This cover closes the gear room on a robot's shoulder and carries the shoulder motor.

Datum: the housing's joint face, 430 mm across, centred on the shoulder axis; x right, y up, seen from outside.

- Housing: 376 mm bore; M8 threads on a 402 mm circle at 20, 55, 90, 125, 160, 195, 230 and 315°.
- Motor: 37 kg, 180 mm square, turned 45°; pilot 114.3, four M12 screws on 200 mm. Its axis is at (56.6, -56.6), its face 125 mm out. Its flange is laid in liquid gasket.
- A 62 mm bearing on the shoulder axis, 60.3 to 84.1 mm out, must slide in.
- A 100 mm gear on the shoulder axis and the motor's 70 mm pinion turn 29 to 59 mm out. The pinion goes in with the motor.

The motor peaks at 120 N m, which puts 3.7 kN on the teeth. Grease must stay in and be renewable from outside. Swarf and coolant fall on it. 300 a year.

The cover has to place a motor, a bearing and a housing bore relative to each other, and hold grease. I cast it in aluminium A356 in sand, round one core, and mill it from both sides.

A spigot of 375.85 mm, 8 mm high, centres it in the housing. Beside it a groove 2.3 mm deep takes a 3 mm O-ring. The face is 13 mm thick.

The motor's pad is about 179 mm square at its face and stands out to 125 mm. A 76 mm hole through it lets the 70 mm pinion pass. The bearing sits in an 80 mm boss that reaches in from the pad. Its bore is 62.02 mm, so the ring slides, and 23.5 mm deep, which leaves 0.4 mm behind the bearing.

The rim is 38 mm deep. Counterbores leave 26 mm under the screw heads. Two M10 ports in the face let grease in and out.

The motor's four M12 holes are tapped only 18 mm and drilled 23 mm deep, which leaves over 3 mm of metal before the corners of the cored room; the M12 x 35 screws reach 17 mm in. Holes drilled 26 mm deep would end about 0.8 mm from those corners, and a core that lies 1 mm off sideways and in depth would open them to the grease.

CAD program (CadQuery, mm):

```python
"""Shoulder cover. The origin is on the shoulder axis, 90 mm behind the joint face, which lies at y = -90; -y points outward, x right and z up."""

import math
import cadquery as cq

DRAFT, LEAD_IN = 1.5, 0.5               # on moulded walls; chamfer of bores and shafts
SPIGOT_PLAY = 0.15                      # off a large milled spigot
SLIP = 0.02


def polar(radius, angle, x=0, y=0):
    return x + radius * math.cos(math.radians(angle)), y + radius * math.sin(math.radians(angle))


def spin(profile):
    """Revolves a profile of (radius, y) about the y axis; a corner (radius, y, rounding) is rounded."""
    points = [cq.Vector(*c[:2]) for c in profile]
    outline = cq.Workplane("XY").moveTo(*profile[0])
    for k in range(1, len(profile)):
        p = points[k]
        if len(profile[k]) > 2:
            radius = profile[k][2]
            u, v = (points[k - 1] - p).normalized(), (points[(k + 1) % len(points)] - p).normalized()
            half = u.getAngle(v) / 2
            leg = radius / math.tan(half)
            start, end = p + u * leg, p + v * leg
            middle = p + (u + v).normalized() * (radius / math.sin(half) - radius)
            outline = outline.lineTo(start.x, start.y).threePointArc((middle.x, middle.y), (end.x, end.y))
        else:
            outline = outline.lineTo(p.x, p.y)
    return outline.close().revolve(360, (0, 0, 0), (0, 1, 0))


MOTOR_PILOT, MOTOR_CIRCLE = 114.3, 200
MAIN_MODULE = 2.5
PINION_TEETH = 26
INPUT_TEETH = 38
INPUT_BEARING = (30, 62, 23.8)
PINION_HOLE, INPUT_BOSS = 76, (80, 64)  # the boss round an input gear's bearing: diameter, and height over the motor's face

HUB_NEAR = -90
MOTOR_X, MOTOR_Z = polar(MAIN_MODULE * (PINION_TEETH + INPUT_TEETH) / 2, -45)  # the shoulder motor (motor 2), from the shoulder axis
COVER_BORE = 376
COVER_SPOTS = [polar(201, a) for a in (20, 55, 90, 125, 160, 195, 230, 315)]
COVER_RIM, COVER_FACE, MOTOR2_FACE, COVER_GRIP = -128, -185, -215, 26
COVER_RING = (380, 388, 2.3)  # groove for a 3 mm O-ring
COVER_PORTS = [polar(125, a) for a in (100, 200)]


def motor_block(side, radius, y, height):
    """A drafted square block on the motor's axis, from y outward, with its corners level with and above the axis."""
    return (
        cq.Workplane("XY")
        .placeSketch(cq.Sketch().rect(side, side).vertices().fillet(radius))
        .extrude(height, taper=DRAFT)
        .rotate((0, 0, 0), (0, 0, 1), 45)
        .rotate((0, 0, 0), (1, 0, 0), 90)
        .translate((MOTOR_X, y, MOTOR_Z))
    )


# outside, with the spigot and the joint face
spigot = (COVER_BORE - SPIGOT_PLAY) / 2
outside = spin([
    (0, HUB_NEAR + 8), (spigot - LEAD_IN, HUB_NEAR + 8), (spigot, HUB_NEAR + 8 - LEAD_IN), (spigot, HUB_NEAR),
    (211.927, HUB_NEAR), (211, COVER_RIM, 2), (176, COVER_RIM, 8),
    (172, COVER_FACE + 8, 8), (156, COVER_FACE + 8, 3), (152, COVER_FACE, 3), (0, COVER_FACE),
]).union(motor_block(184, 26, COVER_RIM + 5, COVER_RIM + 5 - MOTOR2_FACE))

# room for the gears, round the boss of the input bearing
boss_top = MOTOR2_FACE + INPUT_BOSS[1]
room = (
    spin([
        (0, HUB_NEAR + 40), (177, HUB_NEAR + 40), (175, COVER_RIM + 14, 6), (163, COVER_RIM + 14, 6),
        (159, COVER_FACE + 20, 10), (140, COVER_FACE + 13, 10), (0, COVER_FACE + 13),
    ])
    .union(motor_block(154, 30, COVER_RIM + 14, 74))
    .union(
        spin([
            (0, -150), (62, -150), (60, -196, 8), (PINION_HOLE / 2, -196),
            (PINION_HOLE / 2, MOTOR2_FACE - 40), (0, MOTOR2_FACE - 40),
        ]).translate((MOTOR_X, 0, MOTOR_Z))
    )
    .cut(cq.Workplane("XZ", origin=(0, boss_top, 0)).circle(INPUT_BOSS[0] / 2).extrude(INPUT_BOSS[1]))
)
cover = outside.cut(room)

# O-ring groove in the joint face
cover = cover.cut(
    cq.Workplane("XZ", origin=(0, HUB_NEAR, 0))
    .circle(COVER_RING[1] / 2)
    .circle(COVER_RING[0] / 2)
    .extrude(COVER_RING[2])
)

# pilot of motor 2
pilot = MOTOR_PILOT / 2
cover = cover.cut(
    spin([
        (0, MOTOR2_FACE), (pilot + LEAD_IN, MOTOR2_FACE), (pilot, MOTOR2_FACE + LEAD_IN),
        (pilot, MOTOR2_FACE + 7), (0, MOTOR2_FACE + 7),
    ]).translate((MOTOR_X, 0, MOTOR_Z))
)

# bearing seat
bearing = (INPUT_BEARING[1] + SLIP) / 2
cover = cover.cut(
    spin([
        (0, boss_top), (bearing + LEAD_IN, boss_top), (bearing, boss_top - LEAD_IN), (bearing, boss_top - 23.5),
        (25, boss_top - 23.5), (25, boss_top - 25), (0, boss_top - 25),
    ])
)

# grease ports
cover = (
    cover.copyWorkplane(cq.Workplane("XZ", origin=(0, COVER_FACE, 0)))
    .pushPoints(COVER_PORTS)
    .hole(10, 16)
)

# screw holes; the one by the motor has no chamfer
rim = cq.Workplane("XZ", origin=(0, COVER_RIM, 0))
sink = HUB_NEAR - COVER_GRIP - COVER_RIM
cover = (
    cover.copyWorkplane(rim)
    .pushPoints(COVER_SPOTS[:-1])
    .cboreHole(9, 14, sink, 40)
    .edges()
    .filter(lambda e: e.geomType() == "CIRCLE" and abs(e.radius() - 7) < 0.001 and abs(e.Center().y - COVER_RIM) < 0.001)
    .chamfer(LEAD_IN)
)
cover = cover.copyWorkplane(rim).pushPoints(COVER_SPOTS[-1:]).cboreHole(9, 14, sink, 40)

# M12 threads for motor 2; they end over 3 mm short of the cored room's corners
thread = spin([(0, 0), (6, 0), (6, 18), (5.1, 18), (5.1, 23.25), (0, 26.31)])
for angle in (0, 90, 180, 270):
    x, z = polar(MOTOR_CIRCLE / 2, angle, MOTOR_X, MOTOR_Z)
    cover = cover.cut(thread.translate((x, MOTOR2_FACE, z)))

result = cover
```
